A horizontal stainless tube, 32 mm outside and 28 mm inside, reaches out over a cutting table almost 3 m above the floor and ends in the open, facing the operator. Its end needs closing for good. A clamp that carries a projector sits on the same tube with a 32.2 mm bore; should its screws ever work loose, it must not be able to slide off the end. Nothing else touches the part, the room is dry, and 200 are needed a year.

The part is round and sits in a round bore, so it is turned from a sawn slug of 6061; at this number a mould for a plastic plug would not pay.

A plug 27.8 mm across and 15 mm long enters the tube. The 0.1 mm gap all round is room for adhesive, which holds it without a screw or a hole in the polished tube. The plug's tip is chamfered by 1 mm, so it starts easily.

Outside, a head 66 mm across and 16 mm thick covers the cut end. It is far larger than the clamp's 32.2 mm bore, so a loose clamp runs against its flat back face. The outer edge has a 3 mm chamfer.

CAD program (build123d, mm):

```python
"""Boom cap."""

from build123d import *

POLE_D = 32
POLE_WALL = 2


def outline(points, radius=0):
    """A polygon with rounded corners; a third number is that corner's own radius."""
    with BuildSketch() as sketch:
        Polygon(*[p[:2] for p in points], align=None)
        for p in points:
            if r := p[2] if len(p) > 2 else radius:
                fillet(sketch.vertices().sort_by_distance((*p[:2], 0))[0], r)
    return sketch.sketch


def lathe(profile, mode=Mode.ADD):
    """Revolves a profile of (diameter, z) about Z."""
    revolve(Plane.XZ * outline([(d / 2, z) for d, z in profile]), Axis.Z, mode=mode)


d = 66
high = 16

plug = POLE_D - 2 * POLE_WALL - 0.2
with BuildPart() as cap:
    lathe([(0, -15), (plug - 2, -15), (plug, -14), (plug, 0), (d, 0), (d, high - 3), (d - 6, high), (0, high)])

result = cap.part
```
